A power board on the back of a small fighting robot needs a cover that also takes falls. Datum is the chest's rear face, at its middle and lower edge. The board, 87 x 25 x 1.6 mm, is centred at height 34.2. Seen with the robot's left as plus, a 6.9 x 12.7 mm rocker switch sits at -34.3 mm, height 33.5, its body 11.1 mm and its rocker 15.6 mm off the face; a 16 mm blade fuse at -0.5 mm, height 42, is changed from above or behind; the battery's 15.5 mm wide plug enters from below at +27 mm, with its mouth at height 26. Other parts stand up to 9.8 mm, but beyond 39 mm each way there are only the heads of the board's M2 screws, at ±40.6 mm, heights 27.4 and 41, which end 3.2 mm off the face. The chest sides reach from 38 to 51 mm each way and up to height 45.5, with M3 threads at ±47.2 mm, height 32. The battery hatch ends at height 19.4. A fall on the back brings an estimated 860 N, which switch and board must not feel. One a year.

The load should go straight into the chest sides, so the cover's ends are solid and carry four guards, each 7 mm wide, that stand 4 mm above the skin. Their faces total about 200 mm² after the edge chamfers: 860 N gives 4 MPa, which ABS bears easily.

The skin is 2 mm thick and lies 13 mm off the chest, with 1.2 mm over the tallest covered part. The rocker comes through it by 2.6 mm and stays 1.4 mm below the guards, so a thumb reaches it and the floor does not.

Each pair of guards leaves a 6.4 mm gap for the screw, whose head bears on 5 mm of material. At the fuse a 22 mm wide cut opens the skin and the outer 5 mm of the top wall; the 8 mm next to the chest stay, so the fuse is reached from behind. Below, a 31.5 mm wide cut gives finger room round the plug.

One cover a year pays for no mould, so it is milled from ABS, hollowed from the inside with 1.5 mm walls above and below the board.

The part in build123d (millimetres):

```python
"""Back cover. Covers the power board, and no wire is fixed to it. Its ends are four solid guards, which lead a fall on the back straight into the chest sides
and keep skin and switch off the floor. Switch, fuse and the battery's plug are reached from outside.
x is the robot's left, y its back, z up. The chest's rear face lies at y = 42, its lower edge at z = 0."""

from build123d import *

SHOULDER_UP = 32
LOOSE = 0.3
BREAK = 0.5
CORNER, FINE = 2.4, 1.25  # inside radii that the cutters leave
CLEARANCE = {1.6: 1.8, 2: 2.4, 3: 3.4}
CHEST_OUT = 51
CHEST_H = 45.5
CHEST_BACK = 42
BACK_T, BACK_WALL, BACK_END_T, BACK_SCREW_X = 13, 2, 5, 47.2
GUARD_IN, GUARD_H, GUARD_GAP = 44, 4, 6.4  # the back cover's guards stand over the chest sides, above and below the gap for each screw
BOARD_T = 1.6
POWER_BOARD = (87, 25)
POWER_Z = 34.2
XT60 = (15.5, 8.2)
BATTERY_MOUTH = (27, 26)
FUSE_X = -0.5
FUSE_Z = 42
FUSE_L = 16
SWITCH = (6.9, 12.7, 9.5)
SWITCH_AT = (-34.3, 33.5)
X = Vector(1, 0, 0)
Y = Vector(0, 1, 0)
DOWN = (Align.CENTER, Align.CENTER, Align.MAX)
CUT = Mode.SUBTRACT


def front(y):
    """Sketch plane (x, z) at depth y; it extrudes forward."""
    return Plane.XZ.offset(-y)


def level(z):
    return Plane.XY.offset(z)


def heads(out, *points):
    """Screw places: the faces that the heads bear on, looking toward the driver."""
    return [Plane(point, z_dir=out) for point in points]


def block(x0, x1, y0, y1, z0, z1, r=0, mode=Mode.ADD):
    """A box between these faces, its upright edges rounded to r."""
    with BuildSketch(level(z0)) as plan:
        with Locations(((x0 + x1) / 2, (y0 + y1) / 2)):
            RectangleRounded(abs(x1 - x0), y1 - y0, r) if r else Rectangle(abs(x1 - x0), y1 - y0)
    extrude(plan.sketch, z1 - z0, mode=mode)


def rim(part, way):
    """The edges of the outermost flat faces that look this way."""
    axis = Axis((0, 0, 0), way)
    return ShapeList(e for f in part.faces().filter_by(axis).group_by(axis)[-1] for e in f.edges())


def break_edges(part, *ways):
    for way in ways:
        chamfer(rim(part, way), BREAK)


def bore(places, d, depth, under=0):
    with Locations(*[p.offset(-under).location for p in places]):
        Cylinder(d / 2, depth, align=DOWN, mode=CUT)


def clearance(places, d, depth, under=0):
    bore(places, CLEARANCE[d], depth, under)


BACK_SCREWS = heads(Y, *[(s * BACK_SCREW_X, CHEST_BACK + BACK_END_T, SHOULDER_UP) for s in (1, -1)])
POWER_SEAT = Plane((0, CHEST_BACK, POWER_Z), x_dir=-X, z_dir=Y)

face, room = CHEST_BACK + BACK_T, POWER_BOARD[1] + 0.8
low, high = POWER_Z - room / 2 - 1.5, POWER_Z + room / 2 + 1.5
with BuildPart() as cover:
    with BuildSketch(front(face + GUARD_H)):
        with Locations((0, POWER_Z)):
            RectangleRounded(2 * CHEST_OUT, high - low, 3)
    extrude(amount=BACK_T + GUARD_H)
    block(-GUARD_IN, GUARD_IN, face, face + GUARD_H, low, high, mode=CUT)
    block(-CHEST_OUT, CHEST_OUT, face, face + GUARD_H, CHEST_H, high, mode=CUT)
    with BuildSketch(front(face + GUARD_H)):
        with Locations((CHEST_OUT, SHOULDER_UP), (-CHEST_OUT, SHOULDER_UP)):
            RectangleRounded(2 * (CHEST_OUT - GUARD_IN), GUARD_GAP, CORNER)
    extrude(amount=BACK_T + GUARD_H - BACK_END_T, mode=CUT)
    block(-CHEST_OUT, CHEST_OUT, face, face + GUARD_H, SHOULDER_UP - GUARD_GAP / 2, SHOULDER_UP + GUARD_GAP / 2, mode=CUT)
    break_edges(cover, Y)
    for width, depth, r in ((POWER_BOARD[0] + 0.8, BOARD_T + 1.9, FINE), (78, BACK_T - BACK_WALL, CORNER)):
        with BuildSketch(POWER_SEAT):
            RectangleRounded(width, room, r)
        extrude(amount=depth, mode=CUT)
    with BuildSketch(front(face)):
        with Locations(SWITCH_AT):
            RectangleRounded(SWITCH[0] + 2 * LOOSE, SWITCH[1] + 2 * LOOSE, FINE + LOOSE)
    extrude(amount=BACK_WALL, mode=CUT)
    with BuildSketch(front(face)):
        with Locations((FUSE_X, FUSE_Z + 3.5)):
            RectangleRounded(FUSE_L + 6, 16, CORNER)
    extrude(amount=5, mode=CUT)
    with BuildSketch(front(face)):  # finger room round the battery's plug
        with Locations((BATTERY_MOUTH[0], BATTERY_MOUTH[1] - 4)):
            RectangleRounded(XT60[0] + 16, 12, CORNER)
    extrude(amount=BACK_T, mode=CUT)
    clearance(BACK_SCREWS, 3, BACK_END_T)

result = cover.part
```
